Inside the rotating camera head of a pipe crawler, this part carries the front bearing and the rotation gearmotor. Datum: the head's axis and the front face of the cone-shaped housing behind, which has four M2.5 threads on a 24 mm radius, 30° above and below the horizontal. The bearing, 15 x 24 x 5 mm, has its rear side in that plane, and a 19 mm nut must pass in front of it. The motor, 16 mm in diameter, lies ahead, 21.5 mm above the axis, with a 6 mm pilot and two M2 screws 6 mm to either side; its pinion meets a gear whose front is 1 mm behind the plane. All sits in a 60 mm bore, with a circuit board 9 mm ahead. A push of 150 N on the camera passes into the bearing's outer ring. The room is dry; 300 yearly.

The plate is a disc with a boss, so it is turned from aluminium 6061-T6 bar and then drilled. Its rim measures 59.96 mm and is centred by the 60 mm bore.

The disc is 3 mm thick, which keeps the motor's face close to the gear. The bearing needs more depth, so a 26.6 mm boss rises to 6 mm. The seat is bored from the rear, 5 mm deep and 0.012 mm tight. It ends at a lip 1 mm thick, which passes the 150 N push to the outer ring at about 2 MPa in shear. The lip's 20.5 mm opening lets the nut through.

A 6.02 mm hole centres the motor's pilot and so sets the gears' distance. The M2 heads are countersunk into the rear face, because the pinion turns only 1 mm behind it. Four 2.9 mm holes take the screws that also carry the board.

The part in FreeCAD (millimetres):

```python
"""Motor plate. Z runs forward along the head's axis and Y up; the front face of the housing behind lies at Z = 18."""

import math
import FreeCAD as App
import Part
from FreeCAD import Vector

HEAD_ROOM_D = 60
FINE = 0.5
FINE_PINION = 18
SUN_TEETH = 68
ROLL_MOTOR_Y = FINE * (SUN_TEETH + FINE_PINION) / 2
MOTOR_PLATE = (18, 21)
SMALL_MOTOR_SCREW = 6
PLATE_SCREWS = [(24 * math.cos(math.radians(a)), 24 * math.sin(math.radians(a))) for a in (30, 150, 210, 330)]
CLEAR = {2: 2.4, 2.5: 2.9, 3: 3.4, 4: 4.5, 5: 5.5}
PRESS = 0.012


def turned(profile):
    """The solid of a closed (radius, z) profile about Z."""
    points = [Vector(r, 0, z) for r, z in profile]
    face = Part.Face(Part.makePolygon(points + points[:1]))
    return face.revolve(Vector(0, 0, 0), Vector(0, 0, 1), 360)


def drill(x, y, d):
    return Part.makeCylinder(d / 2, high - low, Vector(x, y, low))


def countersink(x, y, m):
    """For ISO 10642."""
    head = 2.24 * m
    cone = Part.makeCone(head / 2, CLEAR[m] / 2, (head - CLEAR[m]) / 2, Vector(x, y, low))
    return cone.fuse(drill(x, y, CLEAR[m]))


low, high = MOTOR_PLATE
r = HEAD_ROOM_D / 2 - 0.02
seat = (24 - PRESS) / 2
lead = 0.4

# A bore with a lead-in and a flat shoulder.
plate = turned([
    (seat + lead, low), (r, low), (r, high - 0.4), (r - 0.4, high), (13.3, high), (13.3, 24),
    (20.5 / 2, 24), (20.5 / 2, low + 5), (seat, low + 5), (seat, low + lead),
])

holes = [drill(x, y, CLEAR[2.5]) for x, y in PLATE_SCREWS]
holes.append(drill(0, ROLL_MOTOR_Y, 6.02))
holes += [countersink(k * SMALL_MOTOR_SCREW, ROLL_MOTOR_Y, 2) for k in (-1, 1)]

result = plate.cut(holes)
Part.show(result)
```
